The gas nozzle of an air-cooled MIG torch for 240 A surrounds the contact tip and guides shielding gas to the weld. Distances run from the shoulder of the insulator that carries it, toward the arc.

- Insulator: male thread M24 x 1.5 from 2.5 to 16 mm.
- Gas diffuser inside: 18.5 mm across from 16 to 22 mm. Beyond that it is 13 mm across, with six 2.5 mm gas holes at 27 mm.
- Contact tip: 10 mm across from 50 to 62 mm, then tapering to 5.6 mm at its end, 79 mm out. The nozzle should end level with it or up to 2 mm beyond.
- The tip is live, and spatter must not bridge to it easily.
- To get into fillets, the nozzle may be 32 mm across at most, and 20 mm at the mouth.
- It sits in the arc's heat, is cleaned of spatter often, and is unscrewed by gloved hand.
- 1,500 a year go out with new torches.

Heat and spatter rule here. Copper spreads the arc's heat back from the mouth, and chrome plating gives spatter less to stick to. All faces are round, so it is turned from tube.

It is 80 mm long and ends 1 mm beyond the tip. The mouth is 14 mm, which leaves 4.2 mm all round the tip's end. The last 12 mm of the bore are straight, to steady the gas. Behind them it opens to 22.5 mm round the diffuser. The narrowest ring between tip and nozzle is about 98 mm², over three times the 29 mm² of the gas holes, so the nozzle doesn't throttle the flow.

Outside, it tapers from 26 mm to 17 mm over the front 42 mm, to enter a fillet. The M24 x 1.5 thread runs 18 mm deep, past the insulator's 16 mm. Over it a collar of 28 mm keeps 2 mm of wall, or 1.6 mm under the two shallow grooves that give a glove some hold.

CAD program (FreeCAD, mm):

```python
"""Nozzle. Heights run from its mouth, at z = 0, back to the insulator's shoulder, at z = 80."""

import FreeCAD as App
import Part
from FreeCAD import Vector

NOZZLE, NOZZLE_R, NOZZLE_MOUTH, NOZZLE_CONE, NOZZLE_COLLAR, NOZZLE_COLLAR_R = 80, 13, 14, 42, 58, 14
NOZZLE_GROOVES_AT, NOZZLE_GROOVE, NOZZLE_GROOVE_DEPTH = (65, 73), 1.5, 0.4
INSULATOR_END = 64
NOZZLE_THREAD = 24


def section(points):
    """The half section (radius, z) of a round piece. A third number at a corner chamfers it."""
    corners = [Vector(p[0], 0, p[1]) for p in points]
    outline = []
    for i, p in enumerate(points):
        corner = corners[i]
        if len(p) == 3:
            before = (corners[i - 1] - corner).normalize()
            after = (corners[(i + 1) % len(corners)] - corner).normalize()
            outline += [corner + before * p[2], corner + after * p[2]]
        else:
            outline.append(corner)
    return Part.Face(Part.makePolygon(outline + [outline[0]]))


def ring_groove(radius, at, width, depth):
    """The corners of a groove in an outside section, from below."""
    return [(radius, at - width / 2), (radius - depth, at - width / 2), (radius - depth, at + width / 2), (radius, at + width / 2)]


def nozzle_section():
    thread, mouth = NOZZLE_THREAD / 2, NOZZLE_MOUTH / 2
    grooves = [corner for at in NOZZLE_GROOVES_AT for corner in ring_groove(NOZZLE_COLLAR_R, at, NOZZLE_GROOVE, NOZZLE_GROOVE_DEPTH)]
    collar = [(NOZZLE_R, NOZZLE_COLLAR - 2), (NOZZLE_COLLAR_R, NOZZLE_COLLAR), *grooves, (NOZZLE_COLLAR_R, NOZZLE, 1)]
    return section([(mouth, 0), (mouth + 1.5, 0, 0.5), (NOZZLE_R, NOZZLE_CONE), *collar, (thread, NOZZLE), (thread, INSULATOR_END - 2),
                    (thread - 0.75, INSULATOR_END - 2), (thread - 0.75, NOZZLE_CONE), (mouth, 12)])


half_section = nozzle_section()

result = half_section.revolve(Vector(0, 0, 0), Vector(0, 0, 1), 360)
Part.show(result)
```
